One a year: the middle roof and front panel of a breakfast machine. From the case's front left corner on the table, X is right, Y rearward, Z up.

- Outer faces at Y 0 and Z 435; neighbouring roofs end at X 351 and start at 855; a door stands at X 853. Rear edge at Y 450.
- Frame tubes touch the roof from below; the front one spans Z 413.8 to 433.8.
- M4 threads: X 375 and 730 at Y 11.2; 610 and 825 at Y 215; 375, 610 and 825 at Y 438.8. A toothed washer under the last screw's head earths the sheet.
- Openings (X; Y), front left corner filled by 14 mm: 612–680; 26–143. 436–530; 235–335. 712.5–846.5; 39.5–137.5.
- A lid's screw head, 7.6 across, dips in at (669, 183).
- A screen needs 2.9 mm tapping screws, driven from below, at (398.5, 113) and (601.5, 113), and a 14 mm lead hole at (374, 348).
- Front open below Z 260 at X 355–433, 240 at 497–652, 325 at 660–840.
- Guests look in at X 437–757, above Z 345.

Roof and front are one 1.2 mm sheet with a single bend. A separate front would hang from its top edge alone; here the bend stiffens it, and no joint faces the guests.

The lower edge follows what must pass below it, in steps at Z 266, 223, 245 and 332. Where nothing passes, the sheet comes down to 223 and hides more. The front stops at X 844, 9 mm short of the door, while the roof runs on to 854.

The window is 320 by 68 mm. Its upper edge at 413 lies just under the front tube, so guests see no steel. To the right only a 13 mm strip is left under it, the front's weakest place. The pane is taped beside the window and doesn't load it, but the strip holds the right end of the sheet below the window. In 5052-H32 aluminium it yields at about 0.6 N m, so a firm push on that sheet bends it; lift the hood by its roof. The roof's strip to the right of the third opening is only 7.5 mm wide; nothing stands on it, but a hand's weight would bend it.

The three roof openings have one filled corner each, to match their keyed lids. An 11 mm hole clears the screw head. All of it is cut flat before bending, then powder coated white. The toothed washer bites through the coat.

The model, in CadQuery:

```python
"""Hood. Fascia and middle roof in one."""

import cadquery as cq

SKIN = 1.2
BEND = 1.8  # inside radius
TUBE = 20
M3_CLEAR = 3.4
M4_CLEAR = 4.5
DEPTH = 450
ROOF = 435
EAVE = ROOF - SKIN
EDGE = SKIN + TUBE / 2
MID_RAIL_Y = 215
FASCIA_START, FASCIA_END, HOOD_END = 354, 844, 854
FASCIA_STEPS = [(434, 266), (496, 223), (657, 245), (FASCIA_END, 332)]  # each step's right end and height
WINDOW = (437, 757, 345, 413)
SAUSAGE_HATCH = (612, 680, 26, 143)
EGG_HATCH = (436, 530, 235, 335)  # behind the screen
SAUSAGE_KNOB = (669, 183)
LID_KEY = 14
ROOF_BOX = (713, 846, 37, 140)
SCREEN_X = 500
SCREEN_Y = 27
SCREEN_W = 215
SCREEN_D = 92

SCREEN_FOOT_SEATS = [(SCREEN_X + x, SCREEN_Y + SCREEN_D - 6) for x in (6 - SCREEN_W / 2, SCREEN_W / 2 - 6)]
HOOD_SCREWS = [(375, EDGE), (730, EDGE), (610, MID_RAIL_Y), (825, MID_RAIL_Y), *[(x, DEPTH - EDGE) for x in (375, 610, 825)]]
ROOF_GROMMET = (374, 348)


def block(x0, x1, y0, y1, z0, z1):
    return cq.Workplane("XY").box(x1 - x0, y1 - y0, z1 - z0, centered=False).translate((x0, y0, z0))


def keyed(x0, x1, y0, y1):
    """A hatch, with its front left corner filled."""
    return [(x0 + LID_KEY, y0), (x1, y0), (x1, y1), (x0, y1), (x0, y0 + LID_KEY)]


zone, low = BEND + SKIN, min(z for _, z in FASCIA_STEPS)
x0, x1, y0, y1 = ROOF_BOX

hood = (
    cq.Workplane("YZ", origin=(FASCIA_START, 0, 0))
    .moveTo(DEPTH, ROOF)
    .lineTo(zone, ROOF)
    .tangentArcPoint((0, ROOF - zone), relative=False)
    .lineTo(0, low)
    .lineTo(SKIN, low)
    .lineTo(SKIN, ROOF - zone)
    .tangentArcPoint((zone, EAVE), relative=False)
    .lineTo(DEPTH, EAVE)
    .close()
    .extrude(HOOD_END - FASCIA_START)
)

hood = hood.cut(block(FASCIA_END, HOOD_END, -1, zone, low, ROOF))
for start, (end, z) in zip([FASCIA_START, *[x for x, _ in FASCIA_STEPS]], FASCIA_STEPS):
    if z > low:
        hood = hood.cut(block(start, end, -1, zone, low - 1, z))

left, right, bottom, top = WINDOW
hood = hood.cut(block(left, right, 0, SKIN, bottom, top).edges("|Y").fillet(1))

roof = cq.Workplane("XY", origin=(0, 0, ROOF))
for hatch in (SAUSAGE_HATCH, EGG_HATCH, (x0 - 0.5, x1 + 0.5, y0 + 2.5, y1 - 2.5)):  # the can goes in through the last
    hood = hood.cut(roof.polyline(keyed(*hatch)).close().extrude(-SKIN))

for points, d in (
    ([SAUSAGE_KNOB], 11),  # clears the head of the knob's screw
    (HOOD_SCREWS, M4_CLEAR),
    (SCREEN_FOOT_SEATS, M3_CLEAR),
    ([ROOF_GROMMET], 14),
):
    hood = hood.cut(roof.pushPoints(points).circle(d / 2).extrude(-SKIN))

result = hood
```
